- Carries the two polyurethane buffers that end the travel of a robot's shoulder.
- Datum: the shoulder axis, and the turret pad that the part stands on. x runs outward along the pad's middle.
- Pad: 72 wide, from x = 97 to 156. M12 threads at x = 130, 21 to each side. Ø12 dowels at x = 112 and 143, standing 14 proud.
- An arm boss of radius 66 turns about the axis; keep clear of it.
- Buffers: Ø40 × 32, with M8 × 10 studs. Their free faces must lie on radii at +32° and −32° to x, centred 89 from the axis and 21 above the pad.
- Pressed by the drive at 1,000 N·m; a rare crash gives about 34 kN on one buffer.
- Indoors, painted surroundings. Yearly need: 400.

Each buffer must be met squarely, so the block is a wedge whose flanks lie 32 mm behind the two radii. It is 14.5 mm wide at its nose and 70 at the back. The nose ends at x = 72, about 6 mm outside the turning boss. A height of 42 backs the whole Ø40 buffer.

The drive presses with 1,000 / 0.089 = 11.2 kN. The buffer's line of force passes inside both dowels, so the inner one takes slightly more than that: about 12 kN, or 106 MPa in a Ø12 pin. Both dowel holes are therefore round, and held to each other within 0.015 mm.

The M12 heads are sunk 17 mm, which leaves 25 mm under them.

S235 milled from bar suits a solid block with two sloped, threaded faces. A casting would need nearly the same milling.

CAD program (build123d, mm):

```python
"""Shoulder stop."""

from math import cos, radians, tan
from typing import NamedTuple
from build123d import *

PITCH = {3: 0.5, 4: 0.7, 5: 0.8, 6: 1, 8: 1.25, 10: 1.5, 12: 1.75, 20: 2.5}
CLEARANCE = {3: 3.4, 4: 4.5, 5: 5.5, 6: 6.6, 8: 9, 10: 11, 12: 13.5}
DRILL_POINT, JIG_POINT = 140, 118  # point angles of the drills; the second is for grease ways, of which this part has none


class Holes(NamedTuple):
    """Like holes that enter one face. The plane's z points out of the metal; depth is that of the thread or the full diameter."""

    plane: Plane
    points: list
    d: float
    depth: float
    kind: str = "plain"  # plain, tap or ream
    through: bool = False
    counterbore: tuple = None  # diameter, depth
    fine: float = None  # pitch of a fine thread
    passage: float = None  # depth of a grease way that goes on behind the thread

    @property
    def pitch(self):
        return self.fine or PITCH[self.d]

    @property
    def drill(self):
        return round(self.d - {"plain": 0, "ream": 0.2}[self.kind] if self.kind != "tap" else self.d - self.pitch, 2)

    @property
    def drilled(self):
        return self.passage or self.depth + (0 if self.through or self.kind == "plain" else 3 * self.pitch if self.kind == "tap" else 1.5)

    @property
    def from_behind(self):
        """The same through holes, entered from the other face."""
        return self._replace(plane=Plane(self.plane.offset(-self.depth).origin, x_dir=self.plane.x_dir, z_dir=-self.plane.z_dir), points=flipped(self.points))


class Buffer(NamedTuple):
    d: float
    length: float
    r: float  # from the joint's axis to the middle of its face
    y: float
    angle: float  # of its face, which lies on a radius


SHOULDER_BUFFER = Buffer(40, 32, 89, 102, 32)
STUD = (8, 10)
STOP_GRIP, STOP_DOWEL = 25, (12, 28)  # of the M12 screws and the dowels that hold the shoulder's block
SHOULDER_STOP_Y = 81
SHOULDER_STOP_H = 42
SHOULDER_STOP_X = (72, 154)
SHOULDER_STOP_W = 70


def top(z):
    return Plane.XY.offset(z)


def under(z):
    """A face that looks down; its y runs against the piece's."""
    return Plane((0, 0, z), x_dir=(1, 0, 0), z_dir=(0, 0, -1))


def outline(*points):
    """A closed outline; a third number rounds that corner."""
    turn = sum(a[0] * b[1] - a[1] * b[0] for a, b in zip(points, points[1:] + points[:1]))
    with BuildSketch() as sketch:
        Polygon(*[p[:2] for p in (points if turn > 0 else points[::-1])], align=None)
        for x, y, radius in [p for p in points if len(p) == 3]:
            fillet(sketch.vertices().sort_by_distance((x, y, 0))[0], radius)
    return sketch.sketch


def section(*points):
    """Half the section of a round piece, as (radius, z)."""
    return Plane.XZ * outline(*points)


def drilled(*patterns):
    """The metal that these holes take away."""
    cutters = []
    for holes in patterns:
        r, core = holes.d / 2, holes.drill / 2
        steps = [(holes.counterbore[0] / 2, 3), (holes.counterbore[0] / 2, -holes.counterbore[1]), (r, -holes.counterbore[1])] if holes.counterbore else [(r, 3)]
        if holes.through:
            steps += [(r, -holes.depth - 1), (0, -holes.depth - 1)]
        else:
            steps += [(r, -holes.depth)] + [(core, -holes.depth), (core, -holes.drilled)] * (holes.kind != "plain") + [(0, -holes.drilled - core / tan(radians((JIG_POINT if holes.passage else DRILL_POINT) / 2)))]
        with BuildPart() as cutter:
            revolve(section((0, 3), *steps), Axis.Z)
        cutters += [holes.plane.location * Pos(*point) * cutter.part for point in holes.points]
    return cutters


def buffer_holes(buffer, z):
    """The threads for a buffer on each side of a block that lies along x."""
    seats = [Rot(0, 0, way * buffer.angle) * Plane((buffer.r, -way * buffer.length, z), x_dir=(1, 0, 0), z_dir=(0, way, 0)).location for way in (1, -1)]
    return [Holes(Plane(at), [(0, 0)], STUD[0], STUD[1] + 2, "tap") for at in seats]


def flank_y(x, angle, setback):
    """Half the width, at x, of a wedge whose flanks lie so far behind the radii at this angle."""
    return x * tan(radians(angle)) - setback / cos(radians(angle))


def wedge_block(buffer, ends, width):
    """The outline of a stop block whose flanks carry two buffers."""
    (tip, back), slope = ends, tan(radians(buffer.angle))
    narrow = flank_y(tip, buffer.angle, buffer.length)
    half = [(tip, narrow, 2), (tip + (width / 2 - narrow) / slope, width / 2, 2), (back, width / 2, 6)]
    return outline(*half, *[(x, -y, radius) for x, y, radius in half[::-1]])


def stop_bolts(height, points):
    return Holes(top(height), points, CLEARANCE[12], height, through=True, counterbore=(20, height - STOP_GRIP))


def flipped(points):
    return [(x, -y) for x, y in points]


SHOULDER_STOP_BOLTS = stop_bolts(SHOULDER_STOP_H, [(130, y) for y in (-21, 21)])
SHOULDER_STOP_PINS = Holes(under(0), [(x, 0) for x in (112, 143)], STOP_DOWEL[0], STOP_DOWEL[1] / 2 + 1, "ream")
SHOULDER_BUFFER_HOLES = buffer_holes(SHOULDER_BUFFER, SHOULDER_BUFFER.y - SHOULDER_STOP_Y)

with BuildPart() as block:
    extrude(wedge_block(SHOULDER_BUFFER, SHOULDER_STOP_X, SHOULDER_STOP_W), amount=SHOULDER_STOP_H)
    add(drilled(SHOULDER_STOP_BOLTS, SHOULDER_STOP_PINS, *SHOULDER_BUFFER_HOLES), mode=Mode.SUBTRACT)

result = block.part
```
